This is the bottom half of a 160 g folding quadcopter's body, and 100,000 are needed a year. With heights from the ground and x, y from the centre (nose at −y), the upper half meets it at 15.5 mm, held by 1.7 mm screws at (±17.7, −56), (±16.5, 58.3) and through the four arm hinges at (±40.8, ±48); the hinges' 4.36 mm bores start at 17.3 mm and push sideways with up to 120 N, and each arm's click spring has a 3.56 mm bore at (±30.1, ±38.4). It also holds a 30 × 54 × 9 mm cell changed from below, its 20.4 × 10.2 × 5.2 mm plug pair, a flight board at 21.4 mm (screws at ±19, −20 and ±19, 22), a video board at 15 mm (1.4 mm screws at ±13.6, −37.5) and a camera's 2.5 mm ears at y −51.3, height 13.8 mm. A cover closes the cell's bay and the hatch behind it, which ends at y 53.4: two 7 mm wide tongues at x ±8.5 hook in at the front, and a latch catches the hatch's rear edge. Four leads, up to 0.8 mm thick, come in from each arm past its hinge.

So many seats in one piece call for a moulding, and ABS is tough enough for hard landings. The floor is 1.45 mm thick, and a 1.5 mm high lip inside the seam locates the upper half.

- **Hinges:** 4.2 mm posts leave 0.16 mm of play in the arms' bores. Each is bored for its screw, which ties the top to the upper half, so the post is held at both ends. A 3.4 mm peg beside it takes the click spring.
- **Cell:** a bay with 1.3 mm walls opens downward. Five ribs spread a crash over the cell's front end, and side ribs centre it with 0.2 mm on each side. Two forks grip the plug pair.
- **Camera:** two cradles with slots open at the top let the ears drop in.
- **Boards:** both stand on bosses from the floor.
- **Ground:** four feet keep the belly 9.5 mm up.

The lower mould half forms the outside, the bay, the forks' jaws and the screw wells, the upper one the rest.

CAD program (build123d, mm):

```python
"""Lower shell."""

import math
from functools import cache
from build123d import *

ROTOR_X, ROTOR_Y = 68.5, 64
ARM_ANGLE, ARM_LENGTH = 30, 32                  # off sideways; hinge to rotor
HINGE_X = ROTOR_X - ARM_LENGTH * math.cos(math.radians(ARM_ANGLE))
HINGE_Y = ROTOR_Y - ARM_LENGTH * math.sin(math.radians(ARM_ANGLE))
SKIN = 1.45
DRAFT, RIB_DRAFT, PLAY, LEAD_IN = 1.5, 0.7, 0.2, 0.3
SEAM = 15.5
BODY = [(0, -64.2, 100), (17.6, -63.3, 2), (26, -52.2, 3), (26.3, -14.2, 2), (22, -8, 2), (22.2, 9, 6), (26.6, 26.5, 6), (22.5, 64.6, 5.5), (0, 66, 150)]
SHOULDER = [(4, 5.4, 0.3), (0, 7.1, 0.8), (-25, 9.4, 0)]
SHOULDER_LOW = 13
WINDOW_FROM = -14
SILL_Z = 14.2
BELLY_Z, LIP_H, LIP_INSET = 9.5, 1.5, SKIN + PLAY
FLOOR_Z = BELLY_Z + SKIN
CHIN_Y = -59.5
TUB = [(20.3, CHIN_Y, 1), (25.8, -52.2, 3), (26.1, -14.2, 2), (21.8, -8, 2), (22, 9, 6), (26.4, 26.5, 6), (22.3, 64.4, 5.3), (0, 65.8, 150)]
BELLY = [(19, CHIN_Y + 1.7, 1), (21.5, -52.2, 3), (23.3, -15.2, 2), (20.7, -8, 2), (20.8, 9, 6), (23.3, 26.5, 6), (20, 62, 5.3), (0, 63, 150)]
TUB_MOUTH = [(18.4, CHIN_Y + 1.3, 1), (23.3, -51.3, 2), (23.6, -15, 2), (19.4, -8.8, 2), (19.5, 9.3, 6), (23.9, 26.7, 5), (20.1, 62, 4), (0, 63.3, 150)]
TUB_FLOOR = [(17.8, CHIN_Y + 2.6, 1), (20.5, -51.4, 2), (22.3, -15.6, 2), (19.2, -8.8, 2), (19.3, 9.3, 6), (22.3, 26.7, 5), (19, 61, 4), (0, 61.9, 150)]
CHIN_RIBS, CHIN_RIB_FROM, CHIN_RIB_PITCH = 8, 7.2, 1.15
FOOT_X, FOOT_Y, FOOT = 22, 39, (3.9, 3.4)
STUB_D, STUB_LOW, STUB_CORE = 3.7, 10.5, 1.3    # under each shoulder, at the root of the detent's peg
BODY_SCREWS = [(17.7, -56), (16.5, 58.3)]
POST_D, POST_TOP, POST_SEAT, POST_BORE, CHIN_POST_LOW = 5.3, 19.9, 13.3, 3.4, 9
BOSS_D, PILOT_D, CLEAR_D = 3.8, 1.35, 1.9       # for 1.7 mm thread-forming screws
SMALL_BOSS_D = 3.2
SMALL_PILOT_D = 1.1
CELL, CELL_Y = (30, 54, 9), 4                   # 903052 pouch with its protection board
BAY_HALF, BAY_FRONT, BAY_END, BAY_ROOF, BAY_WALL = 16.8, -27.3, 31.5, 19, 1.2
BAY_STOPS, BAY_GUIDES = (-14, -3.4, 0, 3.4, 14), (-12, 12)      # ribs that spread a crash over the pouch's end, and that centre it
FORK_X, FORK_T, FORK_LOW, FORK_TOP, FORK_BEAM = 6.3, 1.2, 14, 20.9, 17.5      # two forks grip the battery's plugs
HATCH_END = 53.4
FLANGE_H = 6.5
TONGUE_X = 8.5
TONGUE_W = 7
PIN_D = 4.2
EYE_LOW = 17.3
EYE_REST, EYE_REST_ANGLE = (3.4, 1.3), 228      # a rib on the post carries the back of the eye when the rotor lifts
KEEL_D, KEEL_LOW = 5.7, 11.7                    # the boss round the screw's head, with a rib to the body
WIRE_WAY = [(-23, -3.5, 0), (0, -3.5, 0), (1.5, 0, 0), (1.5, 4.9, 0), (6, 4.9, 0), (6, 10.5, 0), (WINDOW_FROM, 10.5, 0), (WINDOW_FROM, 6, 0), (-10.8, 4.5, 0), (-10.8, 0.4, 0), (-23, 0.4, 0)]
DETENT_ANGLE = 230
DETENT_LOW = 16.6
DETENT_H = 6
DETENT_PEG = (6.7, -12.7)
DETENT_PEG_D = 3.4
HEEL = (9.8, -4.9)
ABUTMENT = [(HEEL[0], -3.9, 0), (HEEL[0], -6.1, 0), (12, -7.6, 0), (12.8, -6.3, 0), (11, -3.9, 0)]
ARM_DRAFT = 1
CAMERA_AT = (0, -59.2, 10.6)
CAMERA_TILT = 22
CAMERA_D = 12.2
EAR_D = 2.5
EAR_OUT = 9
EAR_AT = 8.5
CHEEK_X = 6.2
RING_CORD = 1
CRADLE_IN, CRADLE_T = CHEEK_X + 0.85 * RING_CORD, 1.5
EAR_Y = CAMERA_AT[1] + EAR_AT * math.cos(math.radians(CAMERA_TILT))
EAR_Z = CAMERA_AT[2] + EAR_AT * math.sin(math.radians(CAMERA_TILT))
WIFI_Y = -37.5
WIFI_Z = 15
WIFI_SCREW_X = 13.6
BOARD_Z = 21.4
BOARD_SCREWS = [(19, -20), (19, 22)]
POWER_PLUG_Y = 44.4
POWER_PLUG = (20.4, 10.2, 5.2)
PLUG_GRIP = 0.04
HINGE = Pos(HINGE_X, -HINGE_Y) * Rot(0, 0, -ARM_ANGLE)      # front right; the others are its mirror images
DETENT = Rot(0, 0, DETENT_ANGLE)                            # in the hinge's frame


def tan(degrees):
    return math.tan(math.radians(degrees))


def pairs(places):
    return [(side * x, y) for x, y in places for side in (-1, 1)]


def both_sides(half):
    return half + [(-x, y, r) for x, y, r in half[::-1] if x]


def outline(corners, z, inset=0.0):
    """A level face inside an anticlockwise polygon of (x, y, corner radius)."""
    points = []
    for before, here, after in zip(corners[-1:] + corners, corners, corners[1:] + corners):
        a, b = ((Vector(q[:2]) - Vector(p[:2])).normalized() for p, q in ((before, here), (here, after)))
        points.append(Vector(here[:2]) + Vector(-a.Y - b.Y, a.X + b.X) * (inset / (1 + a.dot(b))))
    with BuildSketch() as sketch:
        Polygon(*points, align=None)
        for point, corner in zip(points, corners):
            if corner[2]:
                fillet(sketch.vertices().sort_by_distance(point)[0], corner[2])
    return sketch.face().moved(Location((0, 0, z)))


def ruled(*faces):
    with BuildPart() as solid:
        loft(faces, ruled=True)
    return solid.part


def prism(corners, z0, z1, draft=0.0, inset=0.0):
    """The outline at z0, narrowing by its draft toward z1."""
    return ruled(outline(corners, z0, inset), outline(corners, z1, inset + abs(z1 - z0) * tan(draft)))


def block(x0, x1, y0, y1, z0, z1, draft=0.0):
    (x0, x1), (y0, y1) = sorted((x0, x1)), sorted((y0, y1))
    return prism([(x0, y0, 0), (x1, y0, 0), (x1, y1, 0), (x0, y1, 0)], z0, z1, draft)


def turned(*profile):
    """A solid of revolution about z through (radius, z) points."""
    with BuildPart() as solid:
        with BuildSketch(Plane.XZ):
            Polygon(*profile, align=None)
        revolve(axis=Axis.Z)
    return solid.part


def pin(d, z0, z1, draft=RIB_DRAFT, at=(0, 0)):
    """A boss or core pin of diameter d at z0, narrowing toward z1."""
    return turned((0, z0), (d / 2, z0), (d / 2 - abs(z1 - z0) * tan(draft), z1), (0, z1)).moved(Location(at))


def lead_in(d, z, inward, at=(0, 0)):
    """The chamfer at the mouth of a hole that runs up (inward = 1) or down (-1) from z."""
    return turned((0, z), (d / 2 + LEAD_IN, z), (d / 2 - LEAD_IN, z + 2 * inward * LEAD_IN), (0, z + 2 * inward * LEAD_IN)).moved(Location(at))


def rod(d, plane, start, end):
    """A round bar along the normal of a plane."""
    return pin(d, start, end, 0).moved(plane.location)


def upright(profile, half):
    """A (y, z) outline, drawn out to both sides along x."""
    with BuildPart() as solid:
        with BuildSketch(Plane.YZ):
            Polygon(*profile, align=None)
        extrude(amount=half, both=True)
    return solid.part


def four(shape):
    """A feature drawn in the hinge's frame, at all four shoulders."""
    right = shape.moved(HINGE)
    front = [right, right.mirror(Plane.YZ)]
    return front + [one.mirror(Plane.XZ) for one in front]


def shoulder_plan():
    return SHOULDER + [(x, -y, r) for x, y, r in SHOULDER[::-1]]


def detent_peg():
    return tuple((DETENT * Pos(DETENT_PEG)).position)[:2]


@cache
def shoulder_hollows():
    """What is sunk into a shoulder's floor: the wires' way and the window's sill."""
    return four(prism(WIRE_WAY, SILL_Z, SEAM + LIP_H + 1, -ARM_DRAFT))


@cache
def tub_room(grow=0.0):
    return ruled(outline(both_sides(TUB_FLOOR), FLOOR_Z - grow, -grow), outline(both_sides(TUB_MOUTH), SEAM, -grow), outline(both_sides(TUB_MOUTH), SEAM + LIP_H + 1, -grow))


def bay_room():
    return block(-BAY_HALF, BAY_HALF, BAY_FRONT, BAY_END, BELLY_Z - 0.5, BAY_ROOF, RIB_DRAFT)


def camera_slot():
    half = CAMERA_D / 2 + 0.35
    return block(-half, half, CHIN_Y - 6, EAR_Y + CAMERA_D / 2, SEAM + LIP_H + 1, BELLY_Z - 1, RIB_DRAFT)


def screw_wells():
    """Where the screws that close the body go in from below."""
    return pairs([(HINGE_X, -HINGE_Y), (HINGE_X, HINGE_Y)]) + pairs(BODY_SCREWS)


def screw_well(at):
    mouth = POST_BORE / 2 + POST_SEAT * tan(0.5)
    return turned((0, 0), (mouth, 0), (POST_BORE / 2, POST_SEAT), (CLEAR_D / 2 - 0.03, POST_SEAT), (CLEAR_D / 2 + 0.05, POST_TOP), (0, POST_TOP)).moved(Location(at))


with BuildPart() as plate:
    add(ruled(outline(shoulder_plan(), SHOULDER_LOW, 0.8), outline(shoulder_plan(), SEAM - 0.6, 0.05), outline(shoulder_plan(), SEAM)))
    add(pin(STUB_D, SHOULDER_LOW + 0.3, STUB_LOW, DRAFT, detent_peg()))
    add(pin(KEEL_D, SHOULDER_LOW + 0.3, KEEL_LOW, DRAFT))
    add(block(-22, 0, -0.6, 0.6, SHOULDER_LOW + 0.3, KEEL_LOW + 0.1, DRAFT))
with BuildPart() as hinge:
    r, peg, top = PIN_D / 2, DETENT_PEG_D / 2, DETENT_LOW + DETENT_H
    add(turned((0, SILL_Z - 0.3), (r + 0.4, SILL_Z - 0.3), (r + 0.4, SILL_Z), (r + 0.07, SILL_Z + 0.4), (r + 0.01, POST_TOP - LEAD_IN), (r - LEAD_IN, POST_TOP), (0, POST_TOP)))
    add(turned((0, SEAM - 0.5), (peg + 0.6, SEAM - 0.5), (peg + 0.55, DETENT_LOW), (peg + 0.03, DETENT_LOW), (peg - 0.03, top - LEAD_IN), (peg - LEAD_IN, top), (0, top)).moved(Location(detent_peg())))
    add(block(1, EYE_REST[0], -EYE_REST[1] / 2, EYE_REST[1] / 2, SILL_Z - 0.3, EYE_LOW - PLAY / 2, ARM_DRAFT).rotate(Axis.Z, EYE_REST_ANGLE))
    add(ruled(outline(ABUTMENT, SEAM - 0.5, -0.04), outline(ABUTMENT, top - 2, 0.02), outline(ABUTMENT, top - 1, 0.5)).moved(DETENT))
with BuildPart() as fork:
    front, back, seat = POWER_PLUG_Y - (POWER_PLUG[2] - 2 * PLUG_GRIP) / 2, POWER_PLUG_Y + (POWER_PLUG[2] - 2 * PLUG_GRIP) / 2, BELLY_Z + POWER_PLUG[1] + 0.1
    add(upright([(BAY_END + 0.5, FORK_BEAM), (front - 1.4, FORK_BEAM), (front - 1.3, FORK_LOW), (front - 0.5, FORK_LOW), (front, FORK_LOW + 1), (front, FORK_LOW + 3), (front + 0.03, seat), (back - 0.03, seat),
                 (back, FORK_LOW + 3), (back, FORK_LOW + 1), (back + 0.5, FORK_LOW), (back + 1.3, FORK_LOW), (back + 1.4, FORK_TOP), (BAY_END + 3, FORK_TOP), (BAY_END + 0.5, BAY_ROOF + 0.6)], FORK_T))
    add(block(-FORK_T / 2, FORK_T / 2, BAY_END, HATCH_END, FORK_TOP, FORK_LOW, RIB_DRAFT), mode=Mode.INTERSECT)
with BuildPart() as bay:
    add(block(-BAY_HALF - BAY_WALL - 0.1, BAY_HALF + BAY_WALL + 0.1, BAY_FRONT - BAY_WALL - 0.1, BAY_END + BAY_WALL + 0.1, BELLY_Z + 0.2, BAY_ROOF + BAY_WALL, RIB_DRAFT))
    for x in (-TONGUE_X, TONGUE_X):             # the cover's tongues reach through here
        add(block(x - TONGUE_W / 2 - 0.5, x + TONGUE_W / 2 + 0.5, BAY_FRONT - 3, BAY_FRONT + 0.4, BAY_ROOF + 2, BELLY_Z, RIB_DRAFT), mode=Mode.SUBTRACT)
    for start, end in ((FORK_X + 2, BAY_HALF + 3), (1 - CELL[0] / 2, -BAY_HALF - 3)):       # and its flanges and the battery's lead here
        add(block(start, end, BAY_END - 0.4, BAY_END + 3, BAY_ROOF + 2, BELLY_Z, RIB_DRAFT), mode=Mode.SUBTRACT)
def foot(x, y):
    return prism([(x + a * FOOT[0] / 2, y + b * FOOT[1] / 2, 0.6) for a, b in ((-1, -1), (1, -1), (1, 1), (-1, 1))], 0, SEAM - 0.5, -1.2)

def chin_rib(x):
    rib = lambda y, z: outline([(x - 0.5, y + 0.1, 0), (x - 0.2, y - 0.45, 0), (x + 0.2, y - 0.45, 0), (x + 0.5, y + 0.1, 0)], z)
    return ruled(rib(BELLY[0][1], BELLY_Z), rib(CHIN_Y + 0.03, SEAM - 1), rib(CHIN_Y, SEAM))

def post(x, y):
    low = CHIN_POST_LOW if y < 0 else BELLY_Z + 0.3
    return turned((0, low), (POST_D / 2 + math.copysign(SEAM - low, y) * tan(0.6), low), (POST_D / 2, SEAM), (POST_D / 2 - 0.1, POST_TOP), (0, POST_TOP)).moved(Location((x, y)))

with BuildPart() as cradle:
    top, lean = EAR_Z + 2.9, (EAR_Z - FLOOR_Z + 0.5) * tan(RIB_DRAFT)
    plan = [(CRADLE_IN + x, EAR_Y + y, 0) for x, y in ((0, -3), (CRADLE_T, -3), (CRADLE_T, 3), (0, 3))]
    add(ruled(outline(plan, FLOOR_Z - 0.5, -lean), outline(plan, top - 0.8, 0.03), outline(plan, top, 0.4)))
    add([block(CRADLE_IN + 1, EAR_OUT + 2, EAR_Y + side * 1.7, EAR_Y + side * 2.8, FLOOR_Z - 0.5, EAR_Z, RIB_DRAFT) for side in (-1, 1)])
    r = EAR_D / 2 + 0.03
    add([rod(2 * r, Plane.YZ.shift_origin((0, EAR_Y, EAR_Z)), 0, EAR_OUT + 3), block(0, EAR_OUT + 3, EAR_Y - r, EAR_Y + r, EAR_Z, top + 1, -DRAFT)], mode=Mode.SUBTRACT)
wifi_screws = pairs([(WIFI_SCREW_X, WIFI_Y)])
with BuildPart() as shell:
    add(ruled(outline(both_sides(BELLY), BELLY_Z), outline(both_sides(TUB), SEAM - 1, 0.03), outline(both_sides(TUB), SEAM)))
    add([prism(both_sides(BODY), SEAM, SEAM + LIP_H, 0, LIP_INSET), *four(plate.part)])
    add([foot(*at) for at in pairs([(FOOT_X, -FOOT_Y), (FOOT_X, FOOT_Y)])] + [chin_rib(side * (CHIN_RIB_FROM + k * CHIN_RIB_PITCH)) for side in (-1, 1) for k in range(CHIN_RIBS)])
    add([tub_room(), block(-BAY_HALF, BAY_HALF, BAY_END - 1, HATCH_END, BELLY_Z - 1, FLOOR_Z + 1)], mode=Mode.SUBTRACT)
    add(shoulder_hollows(), mode=Mode.SUBTRACT)
    add([bay.part, cradle.part, cradle.part.mirror(Plane.YZ), *four(hinge.part), *(pin(SMALL_BOSS_D + 0.2, FLOOR_Z - 0.5, WIFI_Z, RIB_DRAFT, at) for at in wifi_screws)])
    add([pin(BOSS_D + 0.9, FLOOR_Z - 0.5, BOARD_Z, RIB_DRAFT, at) for at in pairs(BOARD_SCREWS)] + [post(*at) for at in pairs(BODY_SCREWS)])
    add([bay_room(), camera_slot(), *(screw_well(at) for at in screw_wells()),
         *(pin(PILOT_D + 0.05, BOARD_Z, BOARD_Z - 8, 0.5, at) for at in pairs(BOARD_SCREWS)),
         *(lead_in(PILOT_D, BOARD_Z, -1, at) for at in pairs(BOARD_SCREWS)),
         *(pin(SMALL_PILOT_D + 0.05, WIFI_Z, FLOOR_Z, 0.5, at) for at in wifi_screws),
         *four(pin(STUB_CORE, STUB_LOW, SEAM, DRAFT, detent_peg()))], mode=Mode.SUBTRACT)
    add([block(x - 0.6, x + 0.6, BAY_FRONT - 0.5, CELL_Y - CELL[1] / 2 - PLAY, BAY_ROOF + 0.5, FLOOR_Z + 1, RIB_DRAFT) for x in BAY_STOPS])
    add([block(side * (CELL[0] / 2 + PLAY), side * (BAY_HALF + 0.5), y - 0.5, y + 0.5, BAY_ROOF + 0.5, BELLY_Z + FLANGE_H + 0.4, RIB_DRAFT) for y in BAY_GUIDES for side in (-1, 1)])
    add([fork.part.moved(Location((x, 0))) for x in (-FORK_X, FORK_X)])

result = shell.part
```
